Each rotor motor of a 6 kg quadcopter needs a seat on top of its arm, a carbon tube 15 mm wide that runs on 45 mm past the rotor's axis. Measured from that axis, the arm offers M3 threads 39 mm inward and 39 mm outward. The motor is 56 mm across and has four M3 threads, 4.5 mm deep, on a 25 mm circle at 45° to the arm. Its flat lead sleeve lies on the seat's outer end, from 29 to 44 mm out. The motor pulls up with 40 N and turns with up to 0.9 N m. The yearly need is 600.

A flat plate is enough, so it is laser-cut from 3 mm aluminium and its screw holes are then drilled and countersunk. It is 34 mm wide under the motor and tapers to the arm's 15 mm at the ends, 90 mm overall.

The four motor screws go in from below. Their heads partly overlap the arm's top face, so they must be sunk flush. The two arm screws are sunk from above, because the leads lie over the outer one. They sit 11 mm outside the motor's rim, where a driver reaches them with the motor in place.

The countersinks set the thickness. From 6.8 to 3.2 mm at 90° they are 1.8 mm deep, which leaves 1.2 mm here and would leave 0.2 mm in a 2 mm plate.

Strength is ample. At the 14 mm centre bore, 40 N over a 78 mm span gives 780 N mm / 30 mm³ = 26 MPa.

The model, in CadQuery:

```python
"""Motor seat."""

import math
import cadquery as cq

M3_HOLE = 3.2  # drilled
ARM = 15
SEAT_L, SEAT_D, SEAT_T, SEAT_END_R, SEAT_BOLT = 90, 34, 3, 3, 39
SEAT_BORE = 14
CSK_M3 = 6.8
MOTOR_PCD = 25


def polar(radius, angles, y=0):
    return [(radius * math.cos(math.radians(a)), y + radius * math.sin(math.radians(a))) for a in angles]


def mirrored(corners):
    """A whole outline, anticlockwise, from its corners in the first quadrant."""
    right = [(x, -y) for x, y in corners] + list(corners[::-1])
    return right + [(-x, -y) for x, y in right]


MOTOR_HOLES = polar(MOTOR_PCD / 2, (45, 135, 225, 315))
SEAT_OUTLINE = ((SEAT_D / 4, SEAT_D / 2), (SEAT_BOLT - 6, ARM / 2), (SEAT_L / 2, ARM / 2))

seat = (
    cq.Workplane("XY")
    .polyline(mirrored(SEAT_OUTLINE))
    .close()
    .extrude(SEAT_T)
    .edges("|Z")
    .fillet(SEAT_END_R)
    .faces(">Z")
    .workplane(origin=(0, 0, SEAT_T))
    .hole(SEAT_BORE)
    .faces(">Z")
    .workplane(origin=(0, 0, SEAT_T))
    .pushPoints([(-SEAT_BOLT, 0), (SEAT_BOLT, 0)])
    .cskHole(M3_HOLE, CSK_M3, 90)
    .faces("<Z")
    .workplane(origin=(0, 0, 0))
    .pushPoints(MOTOR_HOLES)
    .cskHole(M3_HOLE, CSK_M3, 90)
)

result = seat
```
